An infrared emitter looks out through the wall of a toy drone in three places, and this part holds and frames it. Datum: a plane across the emitter's axis, 0.2 mm outside the wall at the two sides and level with the wall's outer face at the tail, depth counted inwards.

The seat is split along the axis between two shells that close on the part. It is 3.9 mm in diameter to a depth of 1.25 mm, then 4.7 mm to a depth of 6.25 mm, where it ends. The emitter is 3 mm round with a domed tip, 4.2 mm long from the front of a flange 3.8 mm across and 1 mm thick. It must not be pushed in or pulled out by a child's finger, and as little light as possible may stray inside the body. With three to a craft, that is 300,000 a year.

The two shells already close round the seat, so the insert needs no fastening, only a shape that cannot get out. It is a small turned form in moulded PP: a 3.8 mm neck, then a 4.6 mm sleeve whose shoulder catches behind the 3.9 mm hole.

The insert is 5.2 mm long and covers the emitter right back to its flange. Plain PP would let infrared through its 0.75 mm wall, so it is coloured with carbon black, and little light leaves sideways. The flange fills the rest of the seat with 0.05 mm of play, which stops emitter and insert from being pushed in.

The bore is 3.1 mm and closes in a cone to a 2.3 mm hole at the front. That is smaller than the emitter, so the emitter cannot come out, and its tip sits 1 mm behind the insert's face. The face lies in the datum plane, so it stands 0.2 mm proud at the sides and flush at the tail.

CAD program (FreeCAD, mm):

```python
"""Sensor insert. The datum plane is z = 0 and z points out of the body, so depths are negative."""

import FreeCAD as App
import Part
from FreeCAD import Vector

PLAY = 0.05  # round a piece that is trapped between two others
LED_D = 3
INSERT_D = 3.8
INSERT_HOLE = 2.3
INSERT_NECK, INSERT_SLEEVE_D, INSERT_L = 1.3, 4.6, 5.2

bore, r, sleeve = LED_D / 2 + PLAY, INSERT_D / 2, INSERT_SLEEVE_D / 2
profile = Part.makePolygon([
    Vector(INSERT_HOLE / 2 + 0.1, 0, 0),
    Vector(r - 0.1, 0, 0),
    Vector(r, 0, -0.1),
    Vector(r, 0, -INSERT_NECK),
    Vector(sleeve - 0.04, 0, -INSERT_NECK),
    Vector(sleeve, 0, -INSERT_L),
    Vector(bore + 0.1, 0, -INSERT_L),
    Vector(bore, 0, 0.3 - INSERT_L),
    Vector(bore, 0, -1.9),
    Vector(INSERT_HOLE / 2, 0, -1.15),
    Vector(INSERT_HOLE / 2, 0, -0.3),
    Vector(INSERT_HOLE / 2 + 0.1, 0, 0),
])

result = Part.Face(profile).revolve(Vector(0, 0, 0), Vector(0, 0, 1), 360)
Part.show(result)
```
